Job: under the hood of a pool-cleaning robot, hold the outlet grille in place and join the hood to the pump's duct. The hood is lowered over the duct blind, with the collar already on it. Depths count down from the hood's outer face at the outlet.

- Hood: 2.6 mm sheet with a 76 mm hole.
- Grille: its rim lies on the sheet. Its skirt, up to 75.7 mm across, ends 10 mm down. Four bosses on a 33.5 mm radius, at 45°, take 2.9 mm screws from below. Between them, at 0° and every 90°, the skirt has notches 3 mm wide from its lower edge up to the sheet.
- Duct: 72 mm bore, top edge 15 mm down, about 76.3 mm outside. It may sit 0.5 mm off centre and may not be pressed on.
- Little water may leak back past the joint.
- Air under the hood must find a way to the grille.
- Chlorinated water; 2,000 a year.

The collar works as a clamp. Its top edge presses on the sheet from below, while screws through an inner shelf pull the grille down. From the shelf to the top edge is 7.4 mm, and with the 2.6 mm sheet that makes the grille's 10 mm, so rim and skirt seat together.

The shelf is 2 mm thick with a 72 mm opening, the same as the duct, so only the four 8 mm bosses round the screws stand in the flow.

Below the shelf a sleeve of 77.4 mm bore, widening to 77.7 mm, reaches 21 mm down. It overlaps the duct by 6 mm with about 0.7 mm all round, which allows for the offset and lets little water back. Its lower edge is flared to find the duct. The duct's top stays 3 mm under the shelf, but only 0.6 mm under the screws' heads, which are 2.4 mm high and reach over its inner edge.

It is moulded in ABS with walls of up to 2.5 mm. Four notches in the top edge, 3 mm wide and 2 mm deep, let the air through to those in the grille's skirt.

The part in CadQuery (millimetres):

```python
"""Outlet collar. Clamps the grille from inside the hood, and takes the top of the duct.

z counts up from the pool floor. The hood's outer face at the outlet, from which the depths count down, is at z = OUTLET_Z.
"""

import math
import cadquery as cq

DRAFT = 1  # on moulded walls
WALL = 2.5
CLEAR = {2.9: 3.2, 3: 3.4, 3.5: 3.8, 4: 4.5, 4.2: 4.5, 6: 6.6}  # clearance holes
HOOD_WALL = 2.6
OUTLET_Z = 284
GRILLE_FOOT = 274
GRILLE_SCREWS = 4
GRILLE_SCREW_R = 33.5
COLLAR_Z, COLLAR_SHELF, COLLAR_BORE = 263, 272, 77.4
VENT_W, VENT_DEEP = 3, 2  # notches in collar and grille that let the air out of the dome
DUCT_BORE = 72


def slope(height, angle):
    return abs(height) * math.tan(math.radians(angle))


def screw_posts(d):
    """Cylinders, d across, at the grille screws, as high as the shelf is thick."""
    return (
        cq.Workplane("XY", origin=(0, 0, shelf))
        .polarArray(GRILLE_SCREW_R, 45, 360, GRILLE_SCREWS)
        .circle(d / 2)
        .extrude(GRILLE_FOOT - shelf)
    )


r, top, shelf = COLLAR_BORE / 2, OUTLET_Z - HOOD_WALL, COLLAR_SHELF

collar = (
    cq.Workplane("XZ")
    .polyline([
        (r + 1, COLLAR_Z),
        (r + 2.3, COLLAR_Z),
        (r + WALL, shelf),
        (r + 2.3, top),
        (r + 0.15, top),
        (r, GRILLE_FOOT),
        (DUCT_BORE / 2, GRILLE_FOOT),
        (DUCT_BORE / 2, shelf),
        (r, shelf),
        (r + 0.15, COLLAR_Z + 1),
    ])
    .close()
    .revolve(360, (0, 0), (0, 1))
)
collar = collar.union(screw_posts(8)).cut(screw_posts(CLEAR[2.9]))

# each vent cutter runs right across the collar and makes two opposite notches
half, less = VENT_W / 2, slope(VENT_DEEP, DRAFT)
vent = (
    cq.Workplane("YZ")
    .polyline([
        (-half, top),
        (half, top),
        (half - less, top - VENT_DEEP),
        (-half + less, top - VENT_DEEP),
    ])
    .close()
    .extrude(r + 3, both=True)
)
collar = collar.cut(vent).cut(vent.rotate((0, 0, 0), (0, 0, 1), 90))

result = collar
```
